Design the plate between an electric pusher motor and the plastic frame of its nacelle.

All from the motor's axis: the motor has four M3 threads on a 19 mm circle in a base 29 mm across and 3.5 mm thick, with its windings close behind. A clip on its shaft needs 7 mm clear in the middle. The frame offers three M3 brass inserts on a 56 mm circle, in a round recess of 66 mm. One motor thread lines up with one insert. Three 3 mm motor leads pass the plate side by side, 19 mm from the axis and 45° round from that insert, and cooling air must get through too.

Thrust is 9 N and torque 0.25 N m. The motor gets hot and the frame softens with heat. It sits at the very tail, so weight hurts. Eight a year.

Heat and weight decide this one. Thrust puts 3 N on each arm, 13 mm out from the hub: 39 N mm on a section of 8 × 2 mm, about 7 MPa. Aluminium 6061 takes that without effort, spreads the motor's heat and lets every screw clamp metal to metal, where plastic would creep.

A full disc would weigh about 18 g and block the air. A 30 mm hub with three 8 mm arms weighs about 6 g. Leads and air pass between the arms; the leads at 19 mm clear the hub's 15 mm radius. The arms end 0.3 mm short of the recess and meet the hub in 3 mm fillets.

At 2 mm thickness an M3 × 6 screw with a washer leaves 3.5 mm of thread, just the motor's base and no more. All seven holes are 3.4 mm, the middle one 8 mm. It's a flat laser cutting.

CAD program (build123d, mm):

```python
"""Firewall. The motor stands on z = 0."""

import math
from build123d import *

MOTOR_PCD = 19
FIREWALL_THICK, FIREWALL_HUB = 2, 30  # flat aluminium, right in any of its three places: every screw clamps metal to metal
RECESS_R = 33
FIREWALL_PCD = 56
FIREWALL_PLAY = 0.6
FIREWALL_ARM = 8
M3_CLEAR = 3.4


def polar(radius, count, start=0):
    return [Pos(radius * math.cos(math.radians(a)), radius * math.sin(math.radians(a))) for a in (start + 360 / count * k for k in range(count))]


MOTOR_HOLES = polar(MOTOR_PCD / 2, 4)
FIREWALL_HOLES = polar(FIREWALL_PCD / 2, 3)

with BuildPart() as firewall:
    with BuildSketch() as plate:
        Circle(FIREWALL_HUB / 2)
        with PolarLocations(0, 3):
            Rectangle(RECESS_R, FIREWALL_ARM, align=(Align.MIN, Align.CENTER))
        Circle(RECESS_R - FIREWALL_PLAY / 2, mode=Mode.INTERSECT)
        fillet([corner for corner in plate.vertices() if abs(Vector(corner).length - FIREWALL_HUB / 2) < 0.01], 3)
        Circle(4, mode=Mode.SUBTRACT)  # clears the shaft's clip
        with Locations(*MOTOR_HOLES, *FIREWALL_HOLES):
            Circle(M3_CLEAR / 2, mode=Mode.SUBTRACT)
    extrude(amount=-FIREWALL_THICK)

result = firewall.part
```
